Air leaves a vacuum's dust bin through a pleated filter, pushed into a frame, and then through a port in the bin's rear wall. Whatever slips round the filter reaches the fan. Design the seal between filter and wall. Datum: the centre of the filter's back face.

- Filter: 76 x 39.9 mm, with a flat rim about 2.1 mm wide. Its back is flush with the frame, which is 80 x 43.9 mm outside.
- Gap to the wall: 2.3 mm at the top, 1.8 mm at the bottom. The frame can shift forward at the top and add up to 0.4 mm.
- Port: 27 mm across, centred 4 mm below the datum.
- Guides on the wall stand 79 mm apart at the top and 78.2 mm at the bottom.
- The fan's suction, at most 1,400 Pa, pulls the filter toward the wall.
- It comes out with the filter. 100,000 a year.

There are two leaks to stop: between frame and wall, and between filter and frame. One foam ring over both joints does it, die cut from sheet. It is glued to the filter's rim alone, so it comes out with the filter, and the filter still comes out of the frame.

The gap tapers, and play can open it to about 2.7 mm at the top, so I make the ring 2.8 mm thick. It is then squeezed by 1 mm at the bottom and still touches at the top in the worst case, but only by 0.1 mm. Foam sheet varies by more than that, so 2.8 mm must be ordered as the least thickness, with the tolerance all upward. Suction helps: on a clogged filter, 1,400 Pa over 80 x 44 mm presses it back with up to 5 N.

The outside is 78 x 43.9 mm. The height is the frame's own, while the width has to pass between guides that close to 78.2 mm. The hole is 71 x 36.9 mm, which leaves a band 3.5 mm wide that covers the seam between filter and frame on every side. The port's lower edge lies 17.5 mm below centre and the hole reaches 18.4 mm, so the foam doesn't cover it.

The part in FreeCAD (millimetres):

```python
"""Filter seal."""

import FreeCAD as App
import Part
from FreeCAD import Vector

FILTER_Y = 40
FILTER_Z = (11.6, 55.5)
FILTER_SEAL = 2.8


def centred(width, height, thickness, r=1):
    """A plate centred on the origin, with its upright edges rounded by r."""
    plate = Part.makeBox(width, height, thickness, Vector(-width / 2, -height / 2, 0))
    upright = [e for e in plate.Edges if abs(e.CenterOfMass.z - thickness / 2) < 0.01]
    return plate.makeFillet(r, upright)


FILTER_SIZE = (2 * FILTER_Y, FILTER_Z[1] - FILTER_Z[0])
thickness = FILTER_SEAL
piece = centred(FILTER_SIZE[0] - 2, FILTER_SIZE[1], thickness, 2)
hole = centred(FILTER_SIZE[0] - 9, FILTER_SIZE[1] - 7, thickness)

result = piece.cut(hole)
Part.show(result)
```
